- Closes the outboard side of a wheel with a motor inside, and carries the wheel's outboard bearing. It turns with the wheel.
- Datum: the wheel's middle plane, z outboard.
- Rim: bore 252 mm, seat face at z = 20, ten M5 threads on a 268 mm circle, the first 18° from the tyre valve. Sealant goes between the seat face and the cover.
- The magnet ring fills the rim's bore up to z = 15.5.
- Valve: at radius 141 mm, on the same face; needs 18 mm across for seal and spanner.
- Bearing 6204 (20 × 47 × 14), inner face at z = 24. Leave 0.2 mm of end room, so that the two wheel bearings don't load each other.
- Windings reach z = 22 at radius 93 to 110 mm.
- Hub cap: a 40 mm plug, 7 mm long, under a 46 mm head that seats at z = 47.
- A flat for a 20 × 12 mm maker's plate.
- Load at the bearing in a hard turn: 650 N radial, with 138 N along the axle.
- Rain, grit, fertiliser. 200 a year.

The cover must hold a bearing true to the rim and keep water out. A dished disc cut from solid would be mostly chips, so I sand-cast it in A356 and turn the faces that locate something.

A spigot of 251.94 mm centres it in the rim. The spigot ends at z = 16, which leaves 0.5 mm to the magnet ring. The flange is 5 mm thick, with ten 5.5 mm holes.

The face is 4.5 mm thick and grows to 6.3 mm at the boss; the side wall is about 6 mm. Six ribs on its inside run from the bearing boss to the outer wall and carry the 650 N outward; they stop 10.5 mm short of the windings. The boss leaves 8.5 mm round the bearing's seat, which is turned to 46.97 mm: 0.03 mm tight. The seat's shoulder lies at z = 38.2, for the 0.2 mm of end room.

Warmth sets the bearing's fit. Aluminium grows more than the bearing's steel, so a seat only 0.012 mm tight would be loose 27 K above the workshop's temperature, and sun and motor can warm the cover that far. The outer ring turns under a load that stands still, so it would then creep and wear its seat. The 0.03 mm lasts for 67 K. It also takes about 0.01 mm of the bearing's play, and a normal 6204 may have only 0.005 mm, so I ask the wheel's designer for one with C3 clearance.

The flange's 139.5 mm radius would cover the valve's seat, so a scallop of 9 mm radius clears it and still leaves 6 mm outside the spigot. The plate's flat sits on a raised bead.

The part in CadQuery (millimetres):

```python
"""Outer cover."""

import math
import cadquery as cq

CLEAR = {3: 3.4, 4: 4.5, 5: 5.5, 6: 6.6}  # clearance drills
LEAD = 0.6  # lead-in chamfers
BODY_HALF, SPIGOT_Z = 20, 16  # the rim's face that the cover seats on, and the spigot's end
RING_R = 126
VALVE_R = 141
VALVE_ROOM = 9
COVER_R = 139.5
COVER_Z = 25
BOLT_R = 134
BOLTS = 10
COVER_FOOT, COVER_WALL_R, COVER_FACE, COVER_ROOM, RIBS = (128, 27), 123, 43, (119, 38.5), 6
BEAD_RING, BEAD_TOP, PAD_ANGLE, PAD = (104.5, 110), 46, -126, (16, 34)
HUB_CAP_R, HUB_CAP_Z, HUB_BORE = 23, (47, 59), 40
BEARING_Z, END_PLAY, BEARING_BOSS_R, BEARING_FIT = 24, 0.2, 32, 0.015  # BEARING_Z is the bearing's inner face; BEARING_FIT is how tight its seat is, on the radius
B6204 = (20, 47, 14, 28.6, 38.4)


def polar(radius, angle):
    return radius * math.cos(math.radians(angle)), radius * math.sin(math.radians(angle))


def ring(points):
    """A section to revolve about z, from (r, z) corners. A third number rounds that corner."""
    corners = [p[:2] for p in points]
    section = cq.Sketch().polygon(corners + corners[:1])
    for r, z, radius in [p for p in points if len(p) > 2]:
        section = section.reset().vertices(cq.selectors.NearestToPointSelector((r, z, 0))).fillet(radius)
    return section.reset()


BOLT_PLACES = [polar(BOLT_R, (k + 0.5) * 360 / BOLTS) for k in range(BOLTS)]


def cover_section(spigot):
    """The part of the section from the bead's inner foot round the flange to the bearing boss."""
    room_r, room_z = COVER_ROOM
    return [(BEAD_RING[0] - 1, COVER_FACE, 2), (BEAD_RING[0], BEAD_TOP), (BEAD_RING[1], BEAD_TOP), (BEAD_RING[1] + 1, COVER_FACE, 2), (COVER_WALL_R, COVER_FACE, 6),
            (COVER_WALL_R + 2.5, COVER_FOOT[1], 2), COVER_FOOT, (COVER_FOOT[0], COVER_Z), (COVER_R - LEAD, COVER_Z), (COVER_R, COVER_Z - LEAD), (COVER_R, BODY_HALF),
            (spigot, BODY_HALF), (spigot, SPIGOT_Z + LEAD), (spigot - LEAD, SPIGOT_Z), (room_r + 0.5, SPIGOT_Z), (room_r - 1, room_z, 4),
            (BEARING_BOSS_R + 1, room_z, 3), (BEARING_BOSS_R, BEARING_Z)]


def cover_ribs():
    floor = COVER_ROOM[1]
    half = [(6, floor + 1), (6, floor + 0.1), (2.7, floor + 0.1, 2.5), (2.2, floor - 6, 1)]
    rib = (
        cq.Workplane("XZ", origin=(0, BEARING_BOSS_R - 2, 0))
        .placeSketch(ring(half + [(-x, *rest) for x, *rest in half[::-1]]))
        .extrude(-(COVER_ROOM[0] - BEARING_BOSS_R + 4))
    )
    return [rib.val().moved(cq.Location((0, 0, 0), (0, 0, 1), k * 360 / RIBS)) for k in range(RIBS)]


SPIGOT_PLAY = 0.03
OUTER_BORE = [(B6204[1] / 2 + LEAD, BEARING_Z), (B6204[1] / 2 - BEARING_FIT, BEARING_Z + LEAD), (B6204[1] / 2 - BEARING_FIT, BEARING_Z + B6204[2] + END_PLAY), (HUB_BORE / 2, BEARING_Z + B6204[2] + END_PLAY), (HUB_BORE / 2, HUB_CAP_Z[0])]
OUTER_DISH = [(HUB_CAP_R + 3, HUB_CAP_Z[0]), (HUB_CAP_R + 6, COVER_FACE + 2), (73, COVER_FACE), (76, COVER_FACE + 1.5), (80, COVER_FACE + 1.5), (83, COVER_FACE)]


def cover_pad():
    """The flat on the bead that takes the maker's plate."""
    depth = PAD[0] - 3
    inner, outer = BEAD_RING[0], BEAD_RING[0] + depth
    wide = PAD[1] / 2
    narrow = wide - depth / math.tan(math.radians(62))
    top = cq.Wire.makePolygon(
        [cq.Vector(x, y, BEAD_TOP) for x, y in [(inner, -wide), (outer, -narrow), (outer, narrow), (inner, wide)]],
        close=True,
    )
    foot = top.offset2D(6 * math.tan(math.radians(8)), "intersection")[0].translate(cq.Vector(0, 0, -6))
    return cq.Solid.makeLoft([top, foot], True).moved(cq.Location((0, 0, 0), (0, 0, 1), PAD_ANGLE))


def cover_scallop():
    return cq.Workplane(obj=cq.Solid.makeCone(VALVE_ROOM - 0.3, VALVE_ROOM + 0.3, 20, cq.Vector(VALVE_R, 0, BODY_HALF - 10)))


ribs, pad, scallop = cover_ribs(), cover_pad(), cover_scallop()
bolt_holes = (
    cq.Workplane("XY", origin=(0, 0, BODY_HALF))
    .pushPoints(BOLT_PLACES)
    .circle(CLEAR[5] / 2)
    .extrude(COVER_Z - BODY_HALF)
)
cover = (
    cq.Workplane("XZ")
    .placeSketch(ring(OUTER_DISH + cover_section(RING_R - SPIGOT_PLAY) + OUTER_BORE))
    .revolve(360, (0, 0, 0), (0, 1, 0))
    .union(cq.Workplane("XY").newObject([*ribs, pad]))
    .cut(scallop)
    .cut(bolt_holes)
)

result = cover
```
